On each side of a small quadcopter's nose, a prong of the top plate runs forward past the camera. This part lies under the prong, on two posts whose tops are level, and stiffens it. In mm from the aircraft's centre, x outwards and y rearwards, the posts stand at (17.5, -50.5) and (14.5, -22.5), each with an M2 screw coming down through the prong. It must also stop the plastic camera housing from sliding up the front post; the housing's cheek, from x = 10 to 15.5, ends level with the post tops. The camera swings up between the two sides and needs the space out to x = 7.5. A knock on the nose puts 25 N up or down on the front screw. The shop needs 400 a year, half for each side.

The part is a flat strip with two plain 2.2 mm holes, 28.2 mm apart. With no countersink or step it has no upper side, so the same piece turned over fits the other side of the nose.

It is milled from 2 mm 7075-T6 sheet. The highest stress is at the rear hole, where the lug is 8.6 mm wide: 25 x 28.2 / (6.4 x 2² / 6) = 165 MPa. At the waist, about 5.3 mm wide, it is 131 MPa. Both are well under the yield of about 500 MPa.

The outer edge is hollowed to a 10 mm radius between the posts. The inner edge runs at about x = 10 and swells to a rounded corner at y = -44.5. That corner covers the top of the housing's cheek and holds it down, with more than 2 mm left to the camera's space.

The model, in CadQuery:

```python
"""Camera brace."""

from math import acos, atan2, cos, hypot, radians, sin
import cadquery as cq

NOSE_POST = (17.5, -50.5)
FRONT_POST = (14.5, -22.5)
PLATE_T = 2
M2_CLEAR = 2.2
LUG_R = 4.3
NOSE_LUG_R = 3.5
FORK = [(5.6, -41.3, -4), (*NOSE_POST, NOSE_LUG_R), (25.3, -32, -10), (*FRONT_POST, LUG_R)]
BRACE_OUTLINE = [*FORK[1:], (13.2, -44.5, 3.5)]  # a strip under each prong


def belt(circles):
    """The closed outline of a belt of tangents and arcs that runs round the circles."""
    ahead = [*circles[1:], circles[0]]
    leave = [atan2(b[1] - a[1], b[0] - a[0]) - acos((a[2] - b[2]) / hypot(b[0] - a[0], b[1] - a[1])) for a, b in zip(circles, ahead)]
    on = lambda c, angle: (c[0] + c[2] * cos(angle), c[1] + c[2] * sin(angle))
    outline = cq.Workplane("XY").moveTo(*on(circles[0], leave[-1]))
    for k, (here, there) in enumerate(zip(circles, ahead)):
        meet = leave[k - 1]
        wrap = (leave[k] - meet) % radians(360) - radians(360) * (here[2] < 0)
        outline = outline.threePointArc(on(here, meet + wrap / 2), on(here, leave[k]))
        outline = outline.lineTo(*on(there, leave[k]))
    return outline.close()


plate = (
    belt(BRACE_OUTLINE)
    .extrude(PLATE_T)
    .faces(">Z")
    .workplane(origin=(0, 0, 0))
    .pushPoints([NOSE_POST, FRONT_POST])
    .hole(M2_CLEAR)
)

result = plate
```
